A hydraulic cylinder with a gas reserve carries part of a robot arm's weight. Its rod only ever pulls.

Measured from the piston's front face:
- Piston: M30 × 2 thread from −48 to −14 mm, then a plain 32 mm bore up to −2.5, which opens at 20° to 33.8 mm at 0. Oil must not leak through this joint.
- Rod eye: its end face at 412 mm, with an M30 × 2 thread 40 deep.
- Between them the rod slides 241 mm through a 40 mm bush, a lip seal and a wiper, which are already in the cylinder head when the rod is pushed through, eye end first.
- Pressure is up to 160 bar on 3,770 mm².
- Weld dust settles on the part outside.

Output: 1,500 a year.

Seal and wiper want a hard, smooth surface that resists dust. Hard-chromed 40 mm bar is sold that way, so only its ends are turned and threaded.

The pull is 3,770 × 16 = 60 kN. The thinnest places are the thread reliefs, 26.8 mm across with 564 mm² of area. The one at the eye sees 107 MPa from the pull. At the other end oil also gets between the shoulder and the piston, as far as the O-ring, and so presses on 4,222 mm² of the piston: 4,222 × 16 = 68 kN, or 120 MPa. That is modest for this steel.

At the piston end a 32 mm land, 12 mm long, centres the piston better than a thread could. An O-ring groove in it, 28 mm across, stops oil from creeping along the thread. The thread takes the pull; the shoulder at 0 is what the piston is tightened against.

The eye end must pass the seal unharmed. Its M30 thread is well under the seal's size, and a 20° slope, 4 mm long, leads from 37 up to 40 mm.

The part in build123d (millimetres):

```python
"""Piston rod."""

import math
from build123d import *

LEAD_IN = 0.5
PILOT_PLAY = 0.04
ROD_D, ROD_LENGTH, ROD_THREAD, ROD_END, ROD_LAND_D, ROD_LAND = 40, 412, 30, 36, 32, 12
PISTON_LENGTH, SEAL_LEAD, SEAL_SLOPE = ROD_END + ROD_LAND, 4, math.tan(math.radians(20))  # seals go on over long lead-ins
CUT = Mode.SUBTRACT


def outline(points, plane=Plane.XY):
    """A face inside corners (u, v) or (u, v, radius)."""
    corners = []
    for before, here, after in zip(points[-1:] + points[:-1], points, points[1:] + points[:1]):
        p = Vector(*here[:2])
        if len(here) == 2:
            corners.append([p])
            continue
        a, b = (Vector(*before[:2]) - p).normalized(), (Vector(*after[:2]) - p).normalized()
        half = math.acos(a.dot(b)) / 2
        reach = here[2] / math.tan(half)
        corners.append([p + a * reach, p + (a + b).normalized() * here[2] * (1 / math.sin(half) - 1), p + b * reach])
    edges = []
    for corner, following in zip(corners, corners[1:] + corners[:1]):
        if len(corner) == 3:
            edges.append(Edge.make_three_point_arc(*corner))
        if (following[0] - corner[-1]).length > 1e-6:
            edges.append(Edge.make_line(corner[-1], following[0]))
    return plane * Face(Wire(edges))


def turn(profile, plane=Plane.XY, mode=Mode.ADD):
    """Revolves a profile (radius, height) about the plane's normal."""
    revolve(outline(profile, Plane(plane.origin, plane.x_dir, -plane.y_dir)), Axis(plane.origin, plane.z_dir), mode=mode)


def rod(d, start, end, plane=Plane.XY, mode=Mode.ADD, bore=0):
    turn([(bore / 2, start), (d / 2, start), (d / 2, end), (bore / 2, end)], plane, mode)


def stepped(steps, start, side=1):
    """A shaft's outline through (diameter, end) steps with a lead-in on each edge; side -1 gives a bore's."""
    points = []
    for k, (d, end) in enumerate(steps):
        r, edge = d / 2, d / 2 - side * LEAD_IN
        points += [(edge, start), (r, start + LEAD_IN)] if k == 0 or side * (d - steps[k - 1][0]) > 0 else [(r, start)]
        points += [(r, end - LEAD_IN), (edge, end)] if k == len(steps) - 1 or side * (d - steps[k + 1][0]) > 0 else [(r, end)]
        start = end
    return points


def closed(outside, inside=None):
    """The section between an outline and a bore, or the axis."""
    return outside + (inside or [(0, outside[0][1]), (0, outside[-1][1])])[::-1]


def groove(d, start, width):
    rod(d + 6, start, start + width, mode=CUT, bore=d)


def thread_relief(m, pitch):
    """Diameter and width, after DIN 76."""
    return m - 1.6 * pitch, round(2.5 * pitch)


ROD_GROOVE = (28, -8, 3.15)
ROD_PITCH = 2
ROD_ROOT, ROD_RELIEF = thread_relief(ROD_THREAD, ROD_PITCH)
ROD = [*stepped([(ROD_THREAD, -ROD_LAND), (ROD_LAND_D - PILOT_PLAY, 0), (ROD_D, ROD_LENGTH)], -PISTON_LENGTH)[:-2], (ROD_D / 2, ROD_LENGTH - SEAL_LEAD), (ROD_D / 2 - SEAL_LEAD * SEAL_SLOPE, ROD_LENGTH),
       *stepped([(ROD_D, ROD_LENGTH), (ROD_THREAD, ROD_LENGTH + ROD_END)], 0)[-3:]]

with BuildPart() as piston_rod:
    turn(closed(ROD))
    for start in (-ROD_LAND - ROD_RELIEF, ROD_LENGTH):
        rod(ROD_THREAD + 1, start, start + ROD_RELIEF, mode=CUT, bore=ROD_ROOT)
    groove(*ROD_GROOVE)

result = piston_rod.part
```
